- Two of these carry a drawout circuit breaker, about 350 N each, while it is pulled out of its cradle and lifted off. 2,400 a year.
- Positions are y/z when connected: back from the cradle's front, up from its shelf.
- The breaker is lowered on to them with 10 mm pins at 82/156 and 235/156. The front pin's shoulder and head stand 4.4 mm apart, one on each side of the rail.
- An 18 mm roller at 10/46.5 bears the underside, and must stop the rail 246 mm forward.
- Outside: guide studs with 6 mm tails at z 114.5, y 82, 265, 320; a latch, its middle plane 4.5 mm out from the rail's, on a 7 mm rivet at 12/140, whose 4 mm pin at 55/149 swings up 7° and reaches through to the inside.
- Inside: a pull on 5 mm pins at 41/108, 58/136, 100/108; a 4 mm spring post at 62/122.
- A fault pulls 3.5 kN forward, from carrying pins to latch.
- Behind y 285, only z 60–180 is free.

Shoulder and head of the front pin leave 4.4 mm, which takes a 4 mm plate with 0.2 mm on each side. The rail is laser-cut from S355 and zinc-plated.

Two notches, 10.1 mm wide, hold the breaker's pins. They flare to 18 mm at the top, so that a hanging breaker needn't be lowered exactly.

The lower edge lies at z 55.5, the top of the roller, and its front corner is bevelled by 3 mm to climb on to it. At y 264 a lug reaches down to z 50 and meets the roller after 246 mm of travel, so the rail can't be pulled right out.

The latch pivots ahead of the plate's front edge, on a nose 20 mm high. A fault presses this nose with 3500 / (20 × 4) = 44 MPa. As the latch pulls 4.5 mm outside the rail's middle, it also bends the nose sideways, with 3500 × 4.5 / (20 × 4² / 6) = 295 MPa. That makes 339 MPa, and S355 yields at 355: the nose holds, but with only 5% to spare. A curved slot lets the latch's pin through and follows its swing.

The rivet's hole is countersunk on both faces; with that, the same flat piece serves left and right.

The model, in CadQuery:

```python
"""Rail."""

from math import atan2, cos, degrees, dist, radians, sin, sqrt
import cadquery as cq


def polar(centre, radius, angle):
    return centre[0] + radius * cos(radians(angle)), centre[1] + radius * sin(radians(angle))


def heading(a, b):
    return degrees(atan2(b[1] - a[1], b[0] - a[0]))


PLAY = 0.2
STROKE = 46
RAIL_TRAVEL = 200
RAIL_T = 4
RAIL_FRONT = 48
RAIL_TOP = 167
RAIL_FOOT = 55.5
TRACK_Z, RAIL_STUD_Y = 114.5, (82, 265, 320)
ROLLER_AT, ROLLER_D = (10, 46.5), 18
RAIL_LATCH = (12, 140)
RAIL_LATCH_PIN = (55, 149)
RAIL_LATCH_PIN_D = 4
RAIL_LATCH_LIFT = 7
RIVET_D, RIVET_HEAD = 7, 8.6  # the latch stud's tail
PULL_PIN = (41, 108)
PULL_STUDS = [(58, 136), (100, 108)]
PULL_POST = (62, 122)
CARRY_PINS = [(82, 156), (235, 156)]


def side():
    """A side view on the rail's low x face."""
    return cq.Workplane("YZ", origin=(-RAIL_T / 2, 0, 0))


def holes(d, centres):
    return side().pushPoints(centres).circle(d / 2).extrude(RAIL_T)


def curved_slot(width, pivot, start, angle):
    """The way, on a side view, of a pin that swings about a pivot."""
    r, half = dist(pivot, start), width / 2
    a = heading(pivot, start)
    b = a + angle
    middle = (a + b) / 2
    return (
        side()
        .moveTo(*polar(pivot, r + half, a))
        .threePointArc(polar(pivot, r + half, middle), polar(pivot, r + half, b))
        .threePointArc(polar(polar(pivot, r, b), half, b + 90), polar(pivot, r - half, b))
        .threePointArc(polar(pivot, r - half, middle), polar(pivot, r - half, a))
        .threePointArc(polar(polar(pivot, r, a), half, a - 90), polar(pivot, r + half, a))
        .close()
        .extrude(RAIL_T)
    )


lug = ROLLER_AT[0] + STROKE + RAIL_TRAVEL + sqrt((ROLLER_D / 2) ** 2 - (50 - ROLLER_AT[1]) ** 2)
noses = [corner for (y, z), half in ((RAIL_LATCH, 10), (PULL_PIN, 7))
         for corner in ((RAIL_FRONT, z + half, 2), (y - 6.5, z + half, 5), (y - 6.5, z - half, 5), (RAIL_FRONT, z - half, 2))]

# corners (y, z) or (y, z, radius)
corners = [(RAIL_FRONT, RAIL_FOOT + 3), (RAIL_FRONT + 6, RAIL_FOOT), (lug, RAIL_FOOT), (lug, 50), (lug + 10, 50), (lug + 18, 64),
           (334, 64, 3), (334, RAIL_TOP, 3), (RAIL_FRONT, RAIL_TOP, 4), *noses]
rail = side().polyline([c[:2] for c in corners]).close().extrude(RAIL_T)
for radius in sorted({c[2] for c in corners if len(c) > 2}):
    spots = [c[:2] for c in corners if c[2:] == (radius,)]
    rail = (
        rail.edges("|X")
        .filter(lambda e: any(dist((e.Center().y, e.Center().z), s) < 1e-4 for s in spots))
        .fillet(radius)
    )

for y, z in CARRY_PINS:
    low, high = z + 0.05, 180
    rail = rail.cut(side().center(y, (low + high) / 2).slot2D(high - low + 10.1, 10.1, 90).extrude(RAIL_T))
    rail = rail.cut(side().polyline([(y, z), (y + 9, RAIL_TOP), (y - 9, RAIL_TOP)]).close().extrude(RAIL_T))  # flared mouths

rail = rail.cut(curved_slot(RAIL_LATCH_PIN_D + PLAY, RAIL_LATCH, RAIL_LATCH_PIN, RAIL_LATCH_LIFT))
rail = rail.cut(holes(RIVET_D, [RAIL_LATCH]))
rail = (
    rail.edges("%CIRCLE")
    .filter(lambda e: abs(e.radius() - RIVET_D / 2) < 1e-4)
    .chamfer((RIVET_HEAD - RIVET_D) / 2)  # on both faces, as the rail serves on either side
)
rail = rail.cut(holes(6, [(y, TRACK_Z) for y in RAIL_STUD_Y]))
rail = rail.cut(holes(5, [PULL_PIN, *PULL_STUDS]))
rail = rail.cut(holes(4, [PULL_POST]))

result = rail
```
